Design the left shin's load-bearing frame for a walking robot, 30 a year. From the knee axis (x outward from the mid-plane, y back, z up), it straddles a thigh that is 42 mm wide over its bearings and folds back 139 degrees from straight, on a knee pin with 19 mm bosses and 25 mm flanges 2 mm thick; a link pulls with 9 kN on a 12 mm pin on the inner side at (y 13.6, z -41.8); two ankle drives, 68 mm across with 50 mm pilots and four M3 on 61.5 mm circles, face outward from x = 21 at (-8, -148) and inward from x = -21 at (-8, -248); each swings a 66 mm crank up and down behind the calf, with a rod end 19 mm across centred at x = 20 on the upper and -20 on the lower; and at z = -400 a cross 23.6 mm wide turns on an 8 mm pin. Covers on both sides need M3 points at (-30, -114), (7, -198) and (-2, -353), and the foot pitches from -20 to 45 degrees and rolls 30 each way.

One piece has to keep knee and ankle axes parallel over 400 mm, so I mill it from solid 7075 and bore both pairs of eyes in line.

It is 58 mm thick at the knee, where a 42.2 mm slot leaves two arms of 7.9 mm. A second, slanted cut opens the slot for the folded thigh. Along the calf the frame is 54 mm thick, and at the ankle 43, with arms of 8.5 mm on either side of a 26 mm gap. The gap holds the cross and a bush flange on each side.

Each ankle drive enters from the side opposite its output, through a 69 mm bore, and bolts to a 6 mm plate. With the drives 100 mm apart, a neck 22 mm wide stays between their bores.

The link's pin sits 16 mm deep in a 12 mm bore: 9,000 / (12 x 16) = 47 MPa on average. M8 thread behind it only keeps the pin in.

Hollows in the outline, front and back, make room for the moving foot and its rods.

The part in FreeCAD (millimetres):

```python
"""Left shin frame."""

import math
import FreeCAD as App
import Part
from FreeCAD import Vector

CLEARANCE = {2: 2.2, 3: 3.4, 4: 4.5, 5: 5.5, 6: 6.6, 8: 9, 10: 11}
SUNK_HEAD = 2.24  # ISO 10642, in diameters

ANKLE_D = 68  # body
ANKLE_PLATE = 6  # the plate that carries it
ANKLE_PILOT = 50
ANKLE_MOUNT = (61.5, 3, 4, 0)  # circle, screw, count, first angle
SHIN_L = 400
KNEE_BOSS, KNEE_FLANGE, KNEE_R = 19, 25, 23
KNEE_LEVER, KNEE_LEVER_ANGLE = 44, 18
KNEE_STRAIGHT, KNEE_TRAVEL, FOLD_ROOM = 4, 135, 8.5
LINK_BUSH = (12, 14, 9, 20)
LINK_PIN_SHANK = 16
LINK_PIN_TAIL = 12
SHIN_X, FORK_X, CALF_X = 29, 21.1, 27
ANKLE_DRIVES = [(-8, -148), (-8, -248)]  # upper one faces outward, lower one inward
LUG_HOLLOW, ROD_END_HOLLOWS = (-41, -378, -30), [(41, -200, -20), (41, -95, -20)]  # clear the foot and the rod ends at full pitch with full roll
SHIN_OUTLINE = [(0, 0, KNEE_R), (*ANKLE_DRIVES[0], 37.5), (-12, -198, -11), (*ANKLE_DRIVES[1], 37.5), (-71, -318, -50), LUG_HOLLOW,
                (0, -SHIN_L, 12), (62, -318, -50), (*ANKLE_DRIVES[1], 37.5), ROD_END_HOLLOWS[0], (*ANKLE_DRIVES[0], 37.5), ROD_END_HOLLOWS[1], (16, -68, 10)]
SHIN_BAY, SHIN_WEB = [(-60, -68, 10), (-60, -99, 10), (7, -99, 10), (7, -68, 10)], 9
SHIN_WINDOW = [(-5, -300, 11), (-3, -336, 8)]
SHIN_NECK_Z = -288
SHIN_SHELL_SCREWS = [(-30, -114), (7, -198), (-2, -353)]  # clear of the cranks' swing
ANKLE_CHEEK, ANKLE_BUSH = (13, 21.5), (8, 10, 9.5, 15)

ACROSS_X = App.Rotation(Vector(1, 1, 1), 120)  # profile in y and z
ACROSS_Y = App.Rotation(Vector(1, 0, 0), 90)  # profile in x and z


def polar(r, angle):
    return r * math.cos(math.radians(angle)), r * math.sin(math.radians(angle))


def circle_of(d, angles):
    return [polar(d / 2, a) for a in angles]


def pattern(circle, screw, count, first):
    return circle_of(circle, [first + k * 360 / count for k in range(count)])


def outline(*corners):
    """The face inside a band laid anticlockwise round circles (u, v, r); r < 0 is a hollow, and r = 0 a sharp corner."""
    rounds = [(Vector(u, v, 0), r) for u, v, r in corners]
    runs, edges = [], []
    for (a, ra), (b, rb) in zip(rounds, rounds[1:] + rounds[:1]):
        turn = math.degrees(math.asin((ra - rb) / (b - a).Length))
        way = App.Rotation(Vector(0, 0, 1), turn).multVec((b - a).normalize())
        out = Vector(way.y, -way.x, 0)
        runs.append((a + out * ra, b + out * rb, b, rb))
    for (start, end, centre, r), following in zip(runs, runs[1:] + runs[:1]):
        onward = following[0]
        edges.append(Part.LineSegment(start, end).toShape())
        if (onward - end).Length > 1e-6:
            chord = (onward - end).normalize()
            middle = centre + Vector(chord.y, -chord.x, 0) * r
            edges.append(Part.Arc(end, middle, onward).toShape())
    return Part.Face(Part.Wire(edges))


def oblong(u0, u1, v0, v1, r=0):
    return outline((u1 - r, v0 + r, r), (u1 - r, v1 - r, r), (u0 + r, v1 - r, r), (u0 + r, v0 + r, r))


def pad(turn, face, start, end):
    """Extrudes a profile between two levels along the turned z axis."""
    low, high = sorted((start, end))
    solid = face.extrude(Vector(0, 0, high - low))
    solid.Placement = App.Placement(turn.multVec(Vector(0, 0, low)), turn)
    return solid


def holes(spots, d, start, end):
    """Cylinders along x at spots (y, z)."""
    low, high = sorted((start, end))
    return [Part.makeCylinder(d / 2, high - low, Vector(low, y, z), Vector(1, 0, 0)) for y, z in spots]


def countersinks(spots, screw, far, mouth):
    r = SUNK_HEAD * screw / 2
    inward = Vector(far - mouth, 0, 0).normalize()
    cones = [Part.makeCone(r, 1, r - 1, Vector(mouth, y, z), inward) for y, z in spots]
    return holes(spots, CLEARANCE[screw], far, mouth) + cones


def drive_seat(spot, out):
    """The body's room, the pilot bore and countersunk screws of a plate that carries a drive."""
    y, z = spot
    mouth = out * CALF_X
    face = out * (CALF_X - ANKLE_PLATE)
    screws = [(y + v, z - out * u) for u, v in pattern(*ANKLE_MOUNT)]
    return (holes([spot], ANKLE_D + 1, face, face - out * 2 * SHIN_X)
            + holes([spot], ANKLE_PILOT, face, mouth)
            + countersinks(screws, ANKLE_MOUNT[1], face, mouth))


KNEE_PIN_SPOT = polar(KNEE_LEVER, KNEE_LEVER_ANGLE - 90)
FOLD = 180 - KNEE_STRAIGHT - KNEE_TRAVEL  # between thigh and shin in the deepest squat


def shin_face(spot):
    return CALF_X if spot[1] > SHIN_NECK_Z else ANKLE_CHEEK[1]


def make_left_shin_frame():
    knee = [(0, 0)]
    ankle = [(0, -SHIN_L)]
    frame = pad(ACROSS_X, outline(*SHIN_OUTLINE), -SHIN_X, SHIN_X)
    cuts = [pad(ACROSS_X, outline(*SHIN_WINDOW), -SHIN_X, SHIN_X)]
    cuts += holes(knee, KNEE_BOSS, -SHIN_X, SHIN_X)
    cuts += holes(ankle, ANKLE_BUSH[1], -SHIN_X, SHIN_X)
    cuts += holes([KNEE_PIN_SPOT], LINK_BUSH[0], -SHIN_X, LINK_PIN_SHANK - SHIN_X)
    cuts += holes([KNEE_PIN_SPOT], 8, -SHIN_X, LINK_PIN_SHANK + LINK_PIN_TAIL + 4 - SHIN_X)
    for side in (1, -1):
        cuts.append(pad(ACROSS_X, oblong(-60, 60, -SHIN_L - 20, SHIN_BAY[0][1]), side * SHIN_X, side * CALF_X))
        cuts.append(pad(ACROSS_X, oblong(-60, 60, -SHIN_L - 20, SHIN_NECK_Z), side * SHIN_X, side * ANKLE_CHEEK[1]))
        cuts.append(pad(ACROSS_X, outline(*SHIN_BAY), side * SHIN_X, side * SHIN_WEB))
        cuts += holes(knee, KNEE_FLANGE + 0.4, side * SHIN_X, side * (SHIN_X - 2))
        for spot in SHIN_SHELL_SCREWS:
            cuts += holes([spot], 3, side * shin_face(spot), side * (shin_face(spot) - 7))
    for out, spot in zip((1, -1), ANKLE_DRIVES):
        cuts += drive_seat(spot, out)
    cuts.append(pad(ACROSS_Y, oblong(-FORK_X, FORK_X, -KNEE_R - 8, 50, 6.5), -50, 50))
    cuts.append(pad(App.Rotation(Vector(1, 0, 0), FOLD - 90), oblong(-FORK_X, FORK_X, -40, 90), -FOLD_ROOM, 50))  # room for the folded thigh
    cuts.append(pad(ACROSS_Y, oblong(-ANKLE_CHEEK[0], ANKLE_CHEEK[0], -SHIN_L - 30, 38 - SHIN_L, 6.5), -50, 50))
    for tool in cuts:
        frame = frame.cut(tool)
    return frame.removeSplitter()


result = make_left_shin_frame()
Part.show(result)
```
